We need a guide for a truck's forks under a machine frame. Forty a year, two per machine.

The machine weighs up to 700 kg, with more of it on the left, so allow 4.5 kN on each guide. The forks are 120 wide and 40 thick, and may enter from the front or the rear. Measured from the frame's front face, two cross rails, each 50 wide, lie at 0 to 50 and at 870 to 920. Their undersides are 55 above the floor, and the guide is fixed to them. Its lower edges must stay at least 5 off the floor. Loose covers hang 7.5 to 29.5 in front of the frame, with their lower edges 48 above the floor.

On top of one of the two guides stands a water flow switch, held by two M5 screws 76 apart across the guide, on its centre line, 710 from the front face. The switch is 8 thick under the screws' heads. Make both guides alike. Hands will touch the ends, and the frame is painted afterwards.

The forks press up right under the two rails, so the guide mainly has to lead them in and stop them sliding sideways. A channel open to the floor does both. I laser-cut it from 3 mm S235 and fold it twice, 920 long to reach across both rails, and weld it on before painting.

Inside it is 147 wide, which gives a 120 fork 13.5 each side. The web's underside is 52 above the floor, 12 more than the fork's thickness. The legs are 48 deep and end 7 above the floor.

The front covers hang 4 lower than the web's underside, so rising forks would meet them first and bend them. This also happens from the rear if the forks' tips reach out at the front. The covers must come off before each lift, and the lifting instructions must say so.

The two holes for the flow switch are tapped M5 straight into the web. The 12 mm screws drawn end 1 below the web, where a fork would press on them; 10 mm ones stay clear. They reach 2 into the web, which gives two and a half threads, enough for a light switch. The cut edges are broken 0.3 for the hands.

CAD program (OpenSCAD, mm):

```openscad
// Fork channel. The origin is the middle of the web's upper face, which lies
// against the rails' undersides; y runs to the rear and z up.
// FRAME_FRONT, FRAME_REAR and TABLE_FLOW_Y are measured from a line 120 behind
// the frame's front face.

$fn = 96;

FRAME_FRONT = -120;
FRAME_REAR = 800;
EDGE_BREAK = 0.3;  // on the cut edges that a hand meets
TABLE_FLOW_Y = 590;

SILL_Y = (FRAME_FRONT + FRAME_REAR) / 2;
FLOW_SWITCH_SCREWS = [[0, -38], [0, 38]];

length = FRAME_REAR - FRAME_FRONT;
width = 153;
height = 48;
t = 3;
inner_r = t;  // inside bend radius
outer_r = 2 * t;
bend_x = width / 2 - outer_r;  // centres of the bends
bend_z = -outer_r;
eps = 0.01;

// Extrudes an (x, z) section along y, centred on the origin.
module along_y(l) {
    rotate([90, 0, 0]) linear_extrude(l, center = true) children();
}

// A block with its two upper edges rounded about the bend centres.
module arch(r, low, l) {
    along_y(l) hull() {
        for (x = [-bend_x, bend_x])
            translate([x, bend_z]) circle(r);
        translate([-bend_x - r, low])
            square([2 * (bend_x + r), bend_z - low]);
    }
}

// The outside of the channel, with its edges broken.
module outside() {
    hull() {
        arch(outer_r, -height + EDGE_BREAK, length - 2 * EDGE_BREAK);
        arch(outer_r - EDGE_BREAK, -height, length);
    }
}

// Breaks the inner edge at the +y end.
module end_break() {
    hull()
        for (x = [-bend_x, bend_x], z = [bend_z, -height - 10])
            translate([x, length / 2 - EDGE_BREAK - eps, z])
                rotate([-90, 0, 0])
                    cylinder(h = EDGE_BREAK + 2 * eps,
                             r1 = inner_r - eps,
                             r2 = inner_r + EDGE_BREAK + eps);
}

// Breaks the inner edges along the free ends of both legs.
module leg_break() {
    x = bend_x + inner_r;
    top = x - eps;
    bottom = x + EDGE_BREAK + eps;
    along_y(length + 2)
        polygon([
            [-bottom, -height - eps],
            [bottom, -height - eps],
            [top, -height + EDGE_BREAK + eps],
            [-top, -height + EDGE_BREAK + eps]
        ]);
}

module fork_channel() {
    difference() {
        outside();
        arch(inner_r, -height - 1, length + 2);
        end_break();
        mirror([0, 1, 0]) end_break();
        leg_break();
        translate([0, TABLE_FLOW_Y - SILL_Y, -t - 1])
            rotate([0, 0, 90])
                for (at = FLOW_SWITCH_SCREWS)
                    translate(at) cylinder(h = t + 2, d = 5);
    }
}

fork_channel();
```
